- Job: lower half of a ring clamp that wedges two KF40 flanges together.
- Datum: pipe axis; x toward the hinge, y toward the upper half, z along the pipe; mm.
- Flanges: Ø55, backs tapered 15°; stack 9.9 ±0.1 tight, 11 when first closed; tubes to Ø45.
- Upper half: continues the groove on the same axis; its split faces lie at y = 1 (hinge) and 1.5 (bolt).
- Link: 7.85 thick, 7.5 wide, round-ended, on a Ø4 m6 × 18 pin at (35.5, −5). It swings 90° outward.
- Bolt: eye Ø9, 6 thick, shank Ø6, on an equal pin at (−38, −6.5). It swings out 90°.
- Nut's foot: Ø13, underside at y = −1.3, and may run 1.5 lower.
- Loads toward +y: 2.4 kN at the bolt pin, 2.6 kN at the link pin.
- Clean-room air, 150 °C, alcohol wiping.
- 1,500 a year.

The groove must wedge, pass a thick stack and share its axis with the upper half. I mill the piece from 304 plate, then turn bore and groove with its mate in one chucking. 304 needs no coating in this air.

The groove is 9.8 mm wide at diameter 55, with 15° flanks, so it still draws on a 9.9 stack. Toward the split the flanks are relieved by about 0.7 mm a side, because an 11 mm stack stands 0.6 mm too wide there. The 48 mm bore clears the tube.

The link gets a slot 8 mm wide and the eye one of 6.15, both 0.15 over their guests. Both slots are open to the outside, and their floors stop the swings at about 97° and 111°. Pin holes are 3.98 mm for a press fit in both cheeks. A recess 13.4 mm wide with its floor at y = −2.8 gives the foot its 1.5 mm. The rim, 84 mm across, is centred 2 mm toward the bolt, which leaves 3.4 mm of metal outside the bolt's pin.

The model, in build123d:

```python
"""Lower half."""

from math import radians, sqrt, tan
from build123d import *

OD = 84
RIM_X = -2  # the rim's centre lies toward the bolt
THICK = 18
BORE = 48  # for KF40 tubes up to 45
RIM_CHAMFER = 0.7
BORE_CHAMFER = 0.8
EDGE_CHAMFER = 0.4
HINGE_GAP = 2
BOLT_GAP = 3
HINGE_CORNER_R = 3.5
BOLT_CORNER_R = 4.5
BORE_CORNER_R = 1.2
STEP_X = -9.5  # step in the upper half's rim; the lower half has none
STEP_Y = 37
STEP_CORNER_R = 1.2
FLANGE_D = 55
GROOVE_W = 9.8  # KF40 clamp, at the flanges' outside diameter with the halves concentric: it draws on the stack of 3 + 3.9 + 3
FLANK = 15
ROOT_D = 59
LIP_CHAMFER = 0.6  # leads the flanges in
RELIEF_GROW = 3  # the ends of each arc pass the unsqueezed stack: they are turned to a wider cone, which fades out 50 degrees from the split
RELIEF_SHIFT = 3.8  # of that cone's axis, toward the other half
RELIEF_D = 61
PIN_SEAT = 3.98  # press fit in both cheeks
PIN_SINK = 5.6
HINGE_X = 35.5
HINGE_Y = 5
PIVOT_X = -38
PIVOT_Y = -6.5
LINK_SLOT = 8
SIDE_PLAY = 0.15  # of link and eye
LINK_FLOOR = 9.2
EYE_FLOOR = 11.4
RECESS_Y = -2.8  # the nut's foot lands here on an empty clamp
EYE_T = 6
CHANNEL_W = 13.4
EYE_SLOT = EYE_T + SIDE_PLAY
LOWER_PINS = [(HINGE_X, -HINGE_Y), (PIVOT_X, PIVOT_Y)]


def flank_z(d):
    """Half the groove's width at diameter d."""
    return GROOVE_W / 2 + (FLANGE_D - d) / 2 * tan(radians(FLANK))


def rim_x(y, side):
    """Where the rim crosses the height y, on the hinge's side (1) or the bolt's (-1)."""
    return RIM_X + side * sqrt((OD / 2) ** 2 - y**2)


def corner(sketch, x, y):
    return sketch.vertices().sort_by_distance((x, y, 0))[0]


def outline(side):
    """The face of the upper (1) or lower (-1) half."""
    with BuildSketch() as face:
        with Locations((RIM_X, 0)):
            Circle(OD / 2)
        Circle(BORE / 2, mode=Mode.SUBTRACT)
        hinge_y, bolt_y = side * HINGE_GAP / 2, side * BOLT_GAP / 2
        Polygon((-OD, bolt_y), (0, bolt_y), (0, hinge_y), (OD, hinge_y), (OD, side * OD), (-OD, side * OD), align=None, mode=Mode.INTERSECT)
        fillet([corner(face, x, 0) for x in (-BORE / 2, BORE / 2)], BORE_CORNER_R)
        fillet(corner(face, rim_x(0, 1), 0), HINGE_CORNER_R)
        if side < 0:
            fillet(corner(face, rim_x(0, -1), 0), BOLT_CORNER_R)
        else:
            with Locations((STEP_X, STEP_Y)):
                Rectangle(OD, OD, align=(Align.MAX, Align.MIN), mode=Mode.SUBTRACT)
            fillet(corner(face, STEP_X, OD / 2), STEP_CORNER_R)
    return face.sketch


def ring():
    """The ring that both halves make together on the lathe."""
    lip = flank_z(BORE + 2 * LIP_CHAMFER)
    with BuildPart() as blank:
        with Locations((RIM_X, 0)):
            Cylinder(OD / 2, THICK)
        chamfer(blank.edges().filter_by(GeomType.CIRCLE), RIM_CHAMFER)
        with BuildSketch(Plane.XZ):
            Polygon((0, 0), (ROOT_D / 2, 0), (ROOT_D / 2, flank_z(ROOT_D)), (BORE / 2 + LIP_CHAMFER, lip), (BORE / 2, lip + LIP_CHAMFER),
                    (BORE / 2, THICK / 2 - BORE_CHAMFER), (BORE / 2 + BORE_CHAMFER, THICK / 2), (0, THICK / 2), align=None)
            mirror(about=Plane.XZ)
        revolve(axis=Axis.Z, mode=Mode.SUBTRACT)
    return blank.part


def relief():
    """The wider cone that eases the flanks toward the ends of a half."""
    with BuildPart() as room:
        with BuildSketch(Plane.XZ):
            Polygon((0, 0), (RELIEF_D / 2, 0), (RELIEF_D / 2, flank_z(RELIEF_D - 2 * RELIEF_GROW)), (0, flank_z(-2 * RELIEF_GROW)), align=None)
            mirror(about=Plane.XZ)
        revolve(axis=Axis.Z)
    return room.part


def half(side, pins, foot_floor):
    """What both halves share: outline, groove, relief, slots for the link and the nut's foot, and pin holes."""
    with BuildPart() as body:
        extrude(outline(side), THICK / 2, both=True)
        chamfer(body.edges().filter_by(Plane.XY).filter_by(lambda e: abs(e.center().Z) > 1), EDGE_CHAMFER)
        add(ring(), mode=Mode.INTERSECT)
        with Locations((0, -side * RELIEF_SHIFT)):
            add(relief(), mode=Mode.SUBTRACT)
        with Locations((HINGE_X, 0)):
            Box(OD / 2, 2 * LINK_FLOOR, LINK_SLOT, mode=Mode.SUBTRACT)
        with Locations((PIVOT_X, 0)):
            Box(OD / 2, 2 * abs(foot_floor), CHANNEL_W, mode=Mode.SUBTRACT)
        for face in (Plane.XY, Plane.XY.rotated((180, 0, 0))):
            with Locations(*[Pos(x, y) * face.offset(THICK / 2).location for x, y in pins]):
                CounterSinkHole(PIN_SEAT / 2, PIN_SINK / 2, THICK / 2, 90)
    return body.part


with BuildPart() as lower:
    add(half(-1, LOWER_PINS, RECESS_Y))
    with Locations((PIVOT_X, 0)):
        Box(OD / 2, 2 * EYE_FLOOR, EYE_SLOT, mode=Mode.SUBTRACT)

result = lower.part
```
